Design the door leaf for an electrical box on a generator set.

Datum: the box's lower left front corner; x right, z up, y outward from its front plane.
- The box's front measures 535 × 1,000, with a 2 mm flange, 20 wide, along each upright edge.
- A collar round the opening, 17 to 19 mm in from the box's outline, stands out to y = 19. It should press 3 mm into a foam strip, 16 wide and 10 thick, stuck inside the door.
- Two hinges on the right, at z = 130 and 870, attach to the door's edge.
- Two quarter-turn latches at x = 57, z = 200 and 800. They need 22 mm holes and grip 30 mm, from the door's outer face to the back of the flange.
- Leave 3 mm between door and box.
- An M6 earth stud, welded to the door's inner face at x = 465, z = 640, takes the strap that bonds the door to the box.

It opens 120° by hand. Spray water must stay out. One a set, 400 a year.

The latch fixes the depth: 30 mm of grip, less 2 for the flange and 3 for the gap, leaves 25. So the door is a shallow pan of 2 mm DC01, 535 × 1,000, with 25 mm rims on all four sides. The foam then works out as well: its face lies at y = 28 − 2 − 10 = 16, and the collar at 19 presses in by 3.

The rims do three jobs. They stiffen a tall sheet against the foam's push between the latches, give the hinges an edge to be welded to, and shed water past the joint.

At the corners the rims run on until they almost meet, with a small relief at each bend. That corner lies outside the foam, so it needs no sealing weld.

Laser and brake make it without tooling. The latch holes are 22.3. Powder coat follows once the hinges and the earth stud are on, with the stud's thread and collar masked so that the strap's lug meets bare metal.

CAD program (FreeCAD, mm):

```python
"""Breaker box door."""

import math
import FreeCAD as App
import Part
from FreeCAD import Vector

X, Y, Z = Vector(1, 0, 0), Vector(0, 1, 0), Vector(0, 0, 1)
SHEET_T = 2
BOX_X = (425, 960)
BOX_H = 1000
LATCHES = (200, 800)
DOOR_D = 25
LATCH_X = 57
AXES = {"X": X, "Y": Y}


def spot(axis, u, v, along):
    """A point from its place along an axis and the two other coordinates, in the order x, y, z."""
    return Vector(*{"X": (along, u, v), "Y": (u, along, v)}[axis])


def folded(axis, width, depth, t, start, end):
    """Sheet bent along the axis into a channel, open downwards, with an inside radius of t."""
    r = 2 * t  # outside radius
    far = width - r
    k = math.sqrt(0.5)

    def line(a, b):
        return Part.LineSegment(spot(axis, *a, start), spot(axis, *b, start)).toShape()

    def arc(a, b, c):
        return Part.Arc(*[spot(axis, *p, start) for p in (a, b, c)]).toShape()

    outline = Part.Wire([
        line((0, -depth), (0, -r)),
        arc((0, -r), (r - r * k, -r + r * k), (r, 0)),
        line((r, 0), (far, 0)),
        arc((far, 0), (far + r * k, -r + r * k), (width, -r)),
        line((width, -r), (width, -depth)),
        line((width, -depth), (width - t, -depth)),
        line((width - t, -depth), (width - t, -r)),
        arc((width - t, -r), (far + t * k, -r + t * k), (far, -t)),
        line((far, -t), (r, -t)),
        arc((r, -t), (r - t * k, -r + t * k), (t, -r)),
        line((t, -r), (t, -depth)),
        line((t, -depth), (0, -depth)),
    ])
    return Part.Face(outline).extrude(AXES[axis] * (end - start))


def tray(w, h, depth, t):
    """A pan with its outer face on z = 0, its rims folded down and its corners closed up to their reliefs."""
    relief, gap = 2 * t + 0.5, t + 0.5
    parts = [
        folded("Y", w, depth, t, relief, h - relief),
        folded("X", h, depth, t, relief, w - relief),
    ]
    for x in (0, w - t):
        parts.append(Part.makeBox(t, h - 2 * gap, depth - relief, Vector(x, gap, -depth)))
    for y in (0, h - t):
        parts.append(Part.makeBox(w - 2 * gap, t, depth - relief, Vector(gap, y, -depth)))
    return parts[0].multiFuse(parts[1:]).removeSplitter()


# Outer face on z = 0; y is the height above the case's floor.
leaf = tray(BOX_X[1] - BOX_X[0], BOX_H, DOOR_D, SHEET_T)
for z in LATCHES:
    leaf = leaf.cut(Part.makeCylinder(22.3 / 2, SHEET_T, Vector(LATCH_X, z, -SHEET_T)))

result = leaf
Part.show(result)
```
